Please design the lid of a robot's body. It closes the electronics bay and is the surface that the robot's upper equipment stands over.

Datum: the body's centre, x forward, y left, in mm.

- The body is 738 × 500 outside with corner radius 62. The lid lies on its inward flanges and must not stand out past the sides.
- The flanges have M3 threads at x −250, 0 and 250, y ±235, and at (±354, ±60).
- Two equipment rails lie on top and two beams below, along y = ±115. M4 screws clamp them together through the lid at x ±110 and ±300.
- Two mast feet bear on it at x −266 to −128, |y| 131 to 178. When the mast is pushed, a foot's outer edge presses with up to 450 N.

No lead passes through. Nothing may catch a sleeve or a cable. Indoor use; 40 a year.

The equipment's loads pass from rail to beam straight through the lid's thickness. A pushed mast foot bends it by 450 N × 63 × 57 / 120 mm = 13.5 N m, which is 75 MPa over 120 mm of 3 mm sheet. A flat sheet of aluminium 5052-H32, laser-cut and powder coated, is enough.

The thickness follows from the rim screws. Their heads must be flush, and an M3 countersink is 1.7 mm deep; a 3 mm sheet leaves 1.3 mm of full hole under it. Ten such holes hold the rim. Eight plain 4.5 mm holes pass the rail screws.

The outline is 737 × 499 mm with 61.5 mm corners, 0.5 mm inside the body all round, so small errors in the bent body don't leave an edge standing out. Both edges of the rim have a 0.3 mm chamfer, cut on the router, because the sheet is too large to tumble.

The model, in OpenSCAD:

```openscad
// Deck.

$fn = 96;

BODY_L = 738;
BODY_W = 500;
BODY_R = 62;
DECK_T = 3;
DECK_IN = 0.5;  // how far the lid's rim lies inside the body's sides
EDGE_BREAK = 0.3;  // the chamfer on the cut edges of pieces that are too large to tumble
DECK_SCREWS_X = [-250, 0, 250];
DECK_SCREW_Y = 60;
DECK_SCREW_IN = 15;
RAIL_Y = 115;
RAIL_SCREWS_X = [-300, -110, 110, 300];
CLEAR_3 = 3.4;
CLEAR_4 = 4.5;
eps = 0.01;

deck_screws = [
    for (side = [1, -1]) each [
        for (x = DECK_SCREWS_X) [x, side * (BODY_W / 2 - DECK_SCREW_IN)],
        for (s = [1, -1]) [s * (BODY_L / 2 - DECK_SCREW_IN), side * DECK_SCREW_Y]
    ]
];

RAIL_HOLES = [for (s = [1, -1]) for (x = RAIL_SCREWS_X) [x, s * RAIL_Y]];

module body_outline(inset) {
    hull()
        for (x = [-1, 1], y = [-1, 1])
            translate([x * (BODY_L / 2 - BODY_R), y * (BODY_W / 2 - BODY_R)])
                circle(BODY_R - inset, $fn = 360);
}

// A plate with both its rims chamfered.
module plate() {
    hull() {
        linear_extrude(DECK_T)
            body_outline(DECK_IN + EDGE_BREAK);
        translate([0, 0, EDGE_BREAK])
            linear_extrude(DECK_T - 2 * EDGE_BREAK)
                body_outline(DECK_IN);
    }
}

// A countersunk hole, down from z = 0.
module countersink(size, clear, depth) {
    r = 1.12 * size + 0.02;
    rotate_extrude()
        polygon([
            [0, eps], [0, -depth - eps], [clear / 2, -depth - eps],
            [clear / 2, clear / 2 - r], [r, 0], [r, eps]
        ]);
}

module drill(d, depth) {
    translate([0, 0, -eps])
        cylinder(d = d, h = depth + 2 * eps);
}

difference() {
    plate();
    for (p = deck_screws)
        translate([p.x, p.y, DECK_T])
            countersink(3, CLEAR_3, DECK_T);
    for (p = RAIL_HOLES)
        translate(p)
            drill(CLEAR_4, DECK_T);
}
```
